The innermost shaft of a robot's wrist takes 1.12 N m at up to 5,100 rpm from the forearm to a belt pulley. Distances run from the plane where wrist and forearm part. A tongue 3.93 mm wide and 8 long, on a 10 mm shaft, enters from the forearm; it must engage and release blind as the wrist is slid on or off. Needle rollers run directly on a 10 mm diameter from 19 to 29. From there to 246.5 the shaft turns inside another with a 13 mm bore. A ball bearing of 10 mm bore sits at 247.5 to 255.5. The pulley follows, with a 10 mm bore, a keyway for a 3 × 3 × 10 key and a set screw at 265. We need 500 a year.

Needle rollers without an inner ring need a hard track, so the shaft is 16MnCr5: turned, hardened and ground to 10 h5 there. Torsion in the plain 10 mm section is small, at 16 × 1,120 / (π × 10³) = 5.7 MPa.

Between the bearings it is 12 mm thick, which leaves 0.5 mm all round in the 13 mm bore. Over about 227 mm its first bending speed is near 28,000 rpm, far above 5,100. The step back to 10 mm also gives the ball bearing its shoulder.

The driven end has a slot 4 mm wide and 10 deep with a tapered mouth, so the tongue finds its way in blind. Its flanks are ground to keep the nominal play of 0.07 mm.

At the other end a 9.98 mm seat, 22.5 long, lets the pulley slide on. The keyway is 1.8 deep and centred under the set screw. Overall length is 278 mm.

The part in CadQuery (millimetres):

```python
"""A6 wrist shaft, along z. The plane where wrist and forearm part lies at z = 150; the pulley's end is up."""

import cadquery as cq

LEAD_IN = 0.5
EDGE = 0.3
PRESS = 0.004
SLIP = 0.02
KEY_WIDTH, KEY_LENGTH, KEY_SUNK = 3, 10, 1.8  # DIN 6885 A
KEY_Z = 415
SPLIT = 150
DOG_WIDTH = 4
DOG_END = SPLIT + 8
WRIST_NEEDLE = 179

# The (radius, z) corners of the steps with their lead-in chamfers
needle_end, collar_end, press_end, end = WRIST_NEEDLE + 2, 397.5, 405.5, 428
r, collar_r = 10 / 2, 12 / 2
press_r, slip_r = (10 + PRESS) / 2, (10 - SLIP) / 2
profile = [
    (0, SPLIT),
    (r - EDGE, SPLIT),
    (r, SPLIT + EDGE),
    (r, needle_end),
    (collar_r - EDGE, needle_end),
    (collar_r, needle_end + EDGE),
    (collar_r, collar_end - EDGE),
    (collar_r - EDGE, collar_end),
    (press_r, collar_end),
    (press_r, press_end - LEAD_IN),
    (slip_r, press_end),
    (slip_r, end - EDGE),
    (slip_r - EDGE, end),
    (0, end),
]
shaft = (
    cq.Workplane("XZ")
    .polyline(profile)
    .close()
    .revolve(360, (0, 0), (0, 1))
    .rotate((0, 0, 0), (0, 0, 1), 160)
)

# The key as it lies in its shaft
key = (
    cq.Workplane("YZ", origin=(r - KEY_SUNK, 0, KEY_Z))
    .slot2D(KEY_LENGTH, KEY_WIDTH, 90)
    .extrude(KEY_WIDTH)
)

# What is milled away to leave a slot, with its lead-in, seen along x: outline in (y, z)
half, lead = DOG_WIDTH / 2, DOG_WIDTH / 8
flank = [
    (half + 2 * lead, SPLIT - r),
    (half + 2 * lead, SPLIT - lead),
    (half, SPLIT + lead),
    (half, DOG_END + half),
]
dog = (
    cq.Workplane("YZ")
    .polyline(flank + [(-y, z) for y, z in reversed(flank)])
    .close()
    .extrude(20, both=True)
    .edges("|X and >Z")
    .fillet(half - 0.2)
)

result = shaft.cut(key).cut(dog)
```
